- One-sided fork that steers a rover wheel by half a turn each way. 12 a year.
- Datum: the steering axis (z, up) crosses the axle (x) at the wheel's centre. The fork passes the wheel on −x.
- Wheel: Ø160, x = ±55.
- Steering shaft: Ø17, 5 mm key, shoulder at z = 110, lock washer and nut from z = 96 down.
- Stop: a fixed collar ends at z = 111. Its Ø3 peg at radius 18.5, on +x when the steering is at zero, reaches down to z = 108. It pushes a loose ring, Ø25.4 inside, Ø32 outside and 3 thick, whose 5 mm tab reaches radius 24 and must swing 13° each way.
- Hub drive: Ø56 face at x = −64, Ø44 pilot, four M2.5 on radius 24.5. Cover at x = −78.
- Cable: Ø7 sleeve, down x = −71 into the pilot. Its 40 × 34 cover plate lies at 45°, centred on x = −63, z = 95, with four M2 spaced 30 × 24.
- Loads: 196 N up, and 196 N sideways at z = −80.

The sideways force is the hard case. Its lever to the middle of the eye is 183 mm, which makes 36 N m. Beside the Ø17 bore 27 mm of width remain, and 11.8 mm of thickness under the stop's groove. That gives 36,000 / 626, about 57 MPa. 6061 would carry this; I take 7075 for unmeasured shocks.

At this quantity it is milled from a block. Eye and leg are both 14 mm thick and the leg is 40 mm wide, widening to Ø56 at the hub. It clears the drum's side by 9 mm and its tread by 16; at the knee about 8 mm remain.

The cable runs inside the leg in a Ø7 duct with 3.5 mm of metal on both sides, and 2.5 mm where the knee's pocket comes nearest. A Ø9 spot face lets the drill start square under the slope.

The stop ring lies in a groove 2.2 mm deep, with a notch for its tab. A shallow pocket in the knee takes out about 6 g.

The part in OpenSCAD (millimetres):

```openscad
// Fork.

$fn = 96;
eps = 0.01;

SHAFT_D = 17;
EYE = 14;
ROOM_D = 44;
KEY_W = 5;
FORK_TOP = 110;
FORK_OUT = -78;
FORK_T = 14;
FORK_WIDE = 40;
FORK_BEVEL = 30;
FORK_EYE_D = 44;
// the slant inside the fork, and the pocket in it: length, width, corner radius
FORK_KNEE = 22;
KNEE_POCKET = [26, 20, 5.2];
KNEE_DEEP = 4;
KNEE_R = 12;
HUB_D = 56;
HUB_SCREW_R = 24.5;
DUCT_X = -71;
DUCT_D = 7;
PLATE_SCREW = [15, 12];
// a spot face under the cable plate, on which the duct's drill starts square
DUCT_SPOT_D = 9;
DUCT_SPOT_Z = 82;
RING_R = [12.7, 16];
RING_SUNK = 2.2;
RING_TAB = [24, 5];
RING_SWING = 13;
PEG_R = 18.5;
PITCH = 0.4;  // M2
CLEAR = 2.9;  // M2.5

inner = FORK_OUT + FORK_T;
under = FORK_TOP - EYE;
knee = FORK_KNEE;

function polar(radius, angle) = [radius * cos(angle), radius * sin(angle)];

function arc(centre, radius, from, to, steps = 12) =
    [for (i = [0:steps]) centre + polar(radius, from + (to - from) * i / steps)];

// A hole down from z = 0, with an optional chamfer at its mouth.
module drilled(d, depth, lead = 0) {
    translate([0, 0, -depth])
        cylinder(d = d, h = depth + eps);
    if (lead > 0)
        translate([0, 0, -lead])
            cylinder(r1 = d / 2, r2 = d / 2 + lead + eps, h = lead + eps);
}

// A blind thread, with the core hole two pitches deeper.
module tapped(d, depth) {
    drilled(d, depth);
    drilled(d - PITCH, depth + 2 * PITCH);
}

// A hub's keyway to DIN 6885, toward +x.
module keyway(bore, width, deep, z0, z1) {
    translate([0, -width / 2, z0 - eps])
        cube([bore / 2 + deep, width, z1 - z0 + 2 * eps]);
}

// The middle of the fork's slanted face; x runs up the slope.
module fork_slope() {
    translate([FORK_OUT + FORK_BEVEL / 2, 0, FORK_TOP - FORK_BEVEL / 2])
        rotate([0, -45, 0])
            children();
}

// The middle of the slant inside the fork.
module fork_knee() {
    translate([inner + knee / 2, 0, under - knee / 2])
        rotate([0, -45, 0])
            children();
}

// The groove in the fork's eye for the stop ring and the collar's peg, with the notch in which the ring's tab swings.
module ring_track() {
    reach = RING_TAB[0];
    half = RING_TAB[1] / 2 + 0.05;
    side = [for (r = [RING_R[1], reach + 2.5])
        [-r * cos(RING_SWING) + half * sin(RING_SWING),
          r * sin(RING_SWING) + half * cos(RING_SWING)]];
    difference() {
        union() {
            offset(r = 1.6) offset(delta = -1.6)
                polygon([
                    side[0], side[1],
                    [side[1].x, -side[1].y], [side[0].x, -side[0].y]
                ]);
            circle(PEG_R + 2);
        }
        circle(RING_R[0] - 0.2);
    }
}

module fork_side() {
    run = KNEE_R * tan(22.5);
    polygon(concat(
        [
            [0, under],
            [0, FORK_TOP],
            [FORK_OUT + FORK_BEVEL, FORK_TOP],
            [FORK_OUT, FORK_TOP - FORK_BEVEL],
            [FORK_OUT, 0],
            [inner, 0]
        ],
        arc([inner + KNEE_R, under - knee - run], KNEE_R, 180, 135),
        arc([inner + knee + run, under - KNEE_R], KNEE_R, 135, 90)
    ));
}

module hub_outline() {
    top = under - knee - 8;
    circle(d = HUB_D);
    polygon([
        [HUB_D / 2, 0], [FORK_WIDE / 2, top],
        [-FORK_WIDE / 2, top], [-HUB_D / 2, 0]
    ]);
}

difference() {
    union() {
        rotate([90, 0, 0])
            linear_extrude(FORK_WIDE, center = true)
                fork_side();
        translate([FORK_OUT, 0, 0])
            rotate([90, 0, 90])
                linear_extrude(FORK_T)
                    hub_outline();
        translate([0, 0, under])
            cylinder(d = FORK_EYE_D, h = EYE);
    }

    translate([0, 0, FORK_TOP])
        drilled(SHAFT_D, EYE + eps, lead = 0.4);
    keyway(SHAFT_D, KEY_W, 2.3, under, FORK_TOP);

    translate([inner, 0, 0])
        rotate([0, 90, 0])
            drilled(ROOM_D, FORK_T + eps, lead = 0.5);
    for (k = [0:3])
        let (p = polar(HUB_SCREW_R, 45 + 90 * k))
            translate([FORK_OUT, p.x, p.y])
                rotate([0, -90, 0])
                    drilled(CLEAR, FORK_T + eps);

    translate([DUCT_X, 0, FORK_TOP])
        drilled(DUCT_SPOT_D, FORK_TOP - DUCT_SPOT_Z);
    // the hub cable's way
    translate([DUCT_X, 0, DUCT_SPOT_Z])
        drilled(DUCT_D, DUCT_SPOT_Z - ROOM_D / 2);
    translate([FORK_OUT - eps, 0, ROOM_D / 2 - 2])
        rotate([90, 0, 90])
            linear_extrude(FORK_T + 2 * eps)
                hull()
                    for (y = [-1, 1])
                        translate([0, y * (14 - 9) / 2])
                            circle(d = 9);

    translate([0, 0, FORK_TOP - RING_SUNK])
        linear_extrude(RING_SUNK + eps)
            ring_track();

    fork_slope()
        for (x = [-1, 1], y = [-1, 1])
            translate([x * PLATE_SCREW[0], y * PLATE_SCREW[1], 0])
                tapped(2, 5);

    fork_knee()
        linear_extrude(2 * KNEE_DEEP, center = true)
            offset(r = KNEE_POCKET[2])
                square([KNEE_POCKET[0] - 2 * KNEE_POCKET[2],
                        KNEE_POCKET[1] - 2 * KNEE_POCKET[2]], center = true);
}
```
